The front wheels of a track machine are covered by a box at each corner. This is the box's upright wall, for both the left and the right corner; 40 a year.

Positions are (out from the machine's middle, back from its front face).

- It continues the front panel, whose edge ends at (555, 24), sloping back at 28°, with an even seam.
- It must enclose a lifting arm that ends at 895, between 295 and 335 back.
- Behind the box, a side door begins at (648, 730). The wall must turn in there to about 640 out.
- A 1.5 mm steel deck, cut to the wall's outline, closes the top at 440 above the rail.
- Brackets on the inside meet frame tabs with holes at (788, 187) and (760, 615), 200 above the rail.
- Lower edge at least 30 above the rail.
- Rain, ballast knocks, sparks. No corner may catch clothing.

At this volume a bent sheet needs no tool of its own. I take DC01, 1.5 thick like the deck, so the two weld evenly and are powder-coated together.

From a 1.7 seam the wall follows the panel's 28° slope out to 925. There it turns back, and at 650 it turns in to 640. At 925 its inner face clears the lifting arm by 28, and the rear run stays 80 ahead of the door's front corner. Both corners are rolled to a 70 radius, which leaves nothing to catch on and stiffens the free lower edge.

It stands from 40 above the rail to the deck's underside, 398.5 high. The developed blank is about 1,091 long, which makes 1,091 × 398.5 × 1.5 × 7.85 × 10⁻⁶ = 5.1 kg.

The blank is a plain rectangle without holes. Turned upside down, the same wall fits the other side, so one program and one bending set-up serve all 40. The brackets are welded on afterwards, at the height each side needs.

The part in CadQuery (millimetres):

```python
"""Box wall.

x counts out from the machine's middle, y toward its rear and z up from the rail. The machine's front face is at y = -855, so the brief's "back" is y + 855.
"""

from math import cos, radians, sin, tan
import cadquery as cq

T = 1.5  # cover sheet
GAP = 1.5  # seam between two covers
Z_SKIRT = 40
Z_DECK = 440
SHOULDER_X = 645
BOX_X = 925
FRONT_Y = -855
BOX_REAR_Y = -205
CORNER_R = 70
PANEL_X, PANEL_SEAM_X, BOX_SWEEP = 510, 555, 28


def slope(angle):
    return tan(radians(angle))


def block(corner_r, *points):
    """A solid block from skirt to deck, its two corners at the far x rounded."""
    return (
        cq.Workplane("XY", origin=(0, 0, Z_SKIRT))
        .polyline(points)
        .close()
        .extrude(Z_DECK - T - Z_SKIRT)
        .edges("|Z and >X")
        .fillet(corner_r)
    )


PANEL_SEAM = (PANEL_SEAM_X, FRONT_Y + (PANEL_SEAM_X - PANEL_X) * slope(BOX_SWEEP))
BOX_PLAN = [
    (PANEL_SEAM[0] + GAP, PANEL_SEAM[1] + GAP * slope(BOX_SWEEP)),
    (BOX_X, FRONT_Y + (BOX_X - PANEL_X) * slope(BOX_SWEEP)),
    (BOX_X, BOX_REAR_Y),
    (SHOULDER_X - 5, BOX_REAR_Y),
]

# the inner face of the sheet, with both ends cut square
x0 = BOX_PLAN[0][0] - T * sin(radians(BOX_SWEEP))
y0 = BOX_PLAN[0][1] + T * cos(radians(BOX_SWEEP))
INNER_PLAN = [
    (x0, y0),
    (BOX_X - T, y0 + (BOX_X - T - x0) * slope(BOX_SWEEP)),
    (BOX_X - T, BOX_REAR_Y - T),
    (SHOULDER_X - 5, BOX_REAR_Y - T),
]

outer = block(CORNER_R, *BOX_PLAN, INNER_PLAN[-1], INNER_PLAN[0])
inner = block(CORNER_R - T, *INNER_PLAN)

result = outer.cut(inner)
```
